- One of two arms that tip a tray by 60°, with a 5 kg parcel on it. 4,000 a year.
- Datum: the hinge's axis; distances inward and up, in mm.
- Shaft: 12 mm, with a 4 x 4 x 10 key. No play is allowed, as the tray would rattle.
- Tray carrier: a flat sheet whose underside is at 27.5 up, with 5.5 holes at 60 and 110 inward.
- The body's cover lies between 21 and 24 up. The arm passes through a slot in it, 13 wide, from 3 to 125 inward, at every angle.
- A gearmotor under the arm reaches up to the axis's height, from 78 to 120 inward.
- Load: tray and parcel, 64 N at 175 inward. One arm may have to carry nearly all of it.

Cover and gearmotor draw this outline. A straight arm at carrier height would hit the slot's outer end when tipped. So the top edge stays at 4 mm until 40 mm out and only then climbs to 27.5 mm. Tipped, it clears the slot's end by about 4 mm. The underside rises as well, and passes 7 mm above the gearmotor.

Such a flat shape is quickly laser-cut. I take 10 mm 6061 aluminium, which leaves 1.5 mm on each side in the slot and room for M5 threads in the top edge.

The bend in the arm is the weak place, at least 12 mm deep. There 64 N acts on a 130 mm lever, 8.3 N·m, and 10 × 12² / 6 = 240 mm³ makes that 35 MPa with one arm carrying all.

To remove play, the hub is slit and an M4 screw through a lug clamps it on the shaft. The key keeps the angle.

The part in build123d (millimetres):

```python
"""Tilt arm."""

import math
from build123d import *

FLOOR_Z, TRAY_WALL = 153.5, 3.5
TRAY_RIB_H = 3.5
HINGE_Y = -175
HINGE_Z = 116
CLEAR = {3: 3.4, 3.5: 3.9, 4: 4.5, 5: 5.5, 6: 6.6}  # clearance holes, ISO 273 medium
THICK = 3
PLATE = 10
SHAFT_D = 12
KEY_B = 4
KEY_T2 = 1.8
LEVER_HUB_R = 13
SLIT = 3
LUG_W = 22
LUG_L = 22
LUG_SCREW = 16
LEAD_IN = 0.4
PIN_SCREW_D = 6
ARM_FIX_Y, ARM_END_Y = (-115, -65), -55
UP, DOWN = (Align.CENTER, Align.CENTER, Align.MIN), (Align.CENTER, Align.CENTER, Align.MAX)


def polar(r, degrees):
    return r * math.cos(math.radians(degrees)), r * math.sin(math.radians(degrees))


UNDER_Z = FLOOR_Z - TRAY_WALL
CARRIER_Z = UNDER_Z - TRAY_RIB_H  # the ribs stand on the carrier


def turned(profile):
    """A solid of revolution from (radius, z) corners."""
    with BuildPart() as piece:
        with BuildSketch(Plane.XZ):
            Polygon(*profile, align=None)
        revolve(axis=Axis.Z)
    return piece.part


def lead_in(d, z=PLATE):
    """The chamfer of a bore that starts at height z in a plate."""
    return turned([(0, z - LEAD_IN), (d / 2, z - LEAD_IN), (d / 2 + LEAD_IN, z), (0, z)])


def keyed_bore():
    """A 12 H7 bore with its DIN 6885 keyway toward +x."""
    with BuildSketch() as bore:
        Circle(SHAFT_D / 2)
        Rectangle(SHAFT_D / 2 + KEY_T2, KEY_B, align=(Align.MIN, Align.CENTER))
    return bore.sketch


def lever(outline, turn, screw, slit_l, pin=None):
    """A keyed lever that clamps its shaft: the slit runs out along turn, and an M4 screw crosses it from the left, seen from the shaft. In this arm that is the inward side; the outer half holds the thread."""
    with BuildPart() as piece:
        extrude(outline - keyed_bore(), PLATE, dir=(0, 0, 1))
        add(lead_in(SHAFT_D), mode=Mode.SUBTRACT)
        with BuildSketch():
            with Locations(polar(slit_l / 2, turn)):
                SlotOverall(slit_l, SLIT, rotation=turn)
        extrude(amount=PLATE, mode=Mode.SUBTRACT)
        with Locations(Plane((*polar(screw, turn), PLATE / 2), z_dir=(*polar(1, turn + 90), 0))):
            Cylinder(CLEAR[4] / 2, LEVER_HUB_R + 1, align=UP, mode=Mode.SUBTRACT)
            Cylinder(2, LEVER_HUB_R + 1, align=DOWN, mode=Mode.SUBTRACT)
        if pin:
            with Locations(pin):
                Cylinder(PIN_SCREW_D / 2, PLATE, align=UP, mode=Mode.SUBTRACT)  # M6, for levers with a pin; this arm has none
    return piece.part


ARM_TOP, ARM_TAP = CARRIER_Z - THICK - HINGE_Z, 10


def arm_outline():
    end, lug = ARM_END_Y - HINGE_Y, LUG_W / 2
    with BuildSketch() as flat:
        Polygon((-lug, 0), (-lug, -LUG_L), (lug, -LUG_L), (lug, -12), (40, -12), (62, 6), (end, 10), (end, ARM_TOP), (50, ARM_TOP), (40, 4), (0, 4), align=None)
        fillet([v for v in flat.vertices() if v.X in (40, 62)], 8)
        fillet([v for v in flat.vertices() if v.X == end or v.Y == -LUG_L], 2)
        Circle(LEVER_HUB_R)
    return flat.sketch


with BuildPart() as arm:
    add(lever(arm_outline(), -90, LUG_SCREW, LUG_L + SLIT))
    with Locations(*[(y - HINGE_Y, ARM_TOP, PLATE / 2) for y in ARM_FIX_Y]):
        Cylinder(2.5, ARM_TAP, rotation=(90, 0, 0), align=UP, mode=Mode.SUBTRACT)

result = arm.part
```
